- A shelf inside an aircraft's pod that carries the data radio above the payload's connector.
- Datum: centreline, at the front face of the rear frame; x right, y forward, in mm.
- It bridges two upright frames, each 4 thick, whose facing sides are 150 apart. Each has two openings 24.2 wide and 4.2 high, at x ±50.
- Radio: 58 × 84 × 18, 70 g, centred at (−24, 76), held by a strap 25 wide and 1.2 thick that passes round radio and shelf.
- Payload connector: 16 in diameter, just below the shelf at (48, 76). Its leads rise through the shelf and fan out inwards.
- Width free in the pod: 190.
- Vibration, 3.5 g, some damp.
- 80 a year.

At 3.5 g the radio weighs 2.4 N, so strength decides nothing here. The frames' openings do: they call for a 4 mm board. I laser-cut it from birch plywood and seal it against damp, except where it is glued.

The shelf is 132 mm wide. At each end two 24 mm tongues pass right through the frames, which locates it before the glue sets and gives the bond some edge to grip.

Two slots, 31 × 5, lie close beside the radio, so the strap pulls nearly straight down. Between them a 64 × 36 opening saves weight, and the radio rests on its rim. To the right a slot of 110 × 38 lets the payload's leads up and leaves room to turn them fore or aft. About 9 mm of wood remains at the outer edge and between the radio's opening and its strap slots.

The model, in CadQuery:

```python
"""Radio tray. The origin lies on the centreline, 108 behind the brief's datum, and the shelf's underside is on z = 0."""

import cadquery as cq

SIDES = (1, -1)  # right, left
FRAME_T = 4
WING_FRAME_Y = 104
HATCH_FRAME_Y = 258
RADIO_TENONS = ((-50, 24), (50, 24))
STRAP_W = 25
STRAP_T = 1.2
PAYLOAD_SOCKET_AT = (48, 184)
RADIO_Y = 184
RADIO = (58, 84, 18)
RADIO_X = -24


def tenoned(tray, tenons, y0, y1):
    """Tongues that pass through the frames at both ends of a tray."""
    for x, width in tenons:
        tongue = (
            cq.Workplane("XY", origin=(x, (y0 + y1) / 2, 0))
            .rect(width, y1 - y0 + 2 * FRAME_T)
            .extrude(FRAME_T)
        )
        tray = tray.union(tongue)
    return tray


def strap_slots(tray, at, width):
    """For a strap round something of that width."""
    return (
        tray.pushPoints([(at[0] + side * (width + STRAP_T) / 2, at[1]) for side in SIDES])
        .slot2D(STRAP_W + 6, 5, 90)
        .cutBlind(FRAME_T)
    )


y0, y1 = WING_FRAME_Y + FRAME_T, HATCH_FRAME_Y
tray = (
    cq.Workplane("XY")
    .pushPoints([(0, (y0 + y1) / 2)])
    .rect(2 * RADIO_TENONS[1][0] + RADIO_TENONS[1][1] + 8, y1 - y0)
    .extrude(FRAME_T)
)
tray = tenoned(tray, RADIO_TENONS, y0, y1)
tray = tray.pushPoints([(RADIO_X, RADIO_Y)]).slot2D(64, 36, 90).cutBlind(FRAME_T)
tray = strap_slots(tray, (RADIO_X, RADIO_Y), RADIO[0])
tray = (
    tray.pushPoints([(38, PAYLOAD_SOCKET_AT[1])])  # for the payload's leads
    .slot2D(110, 38, 90)
    .cutBlind(FRAME_T)
)

result = tray
```
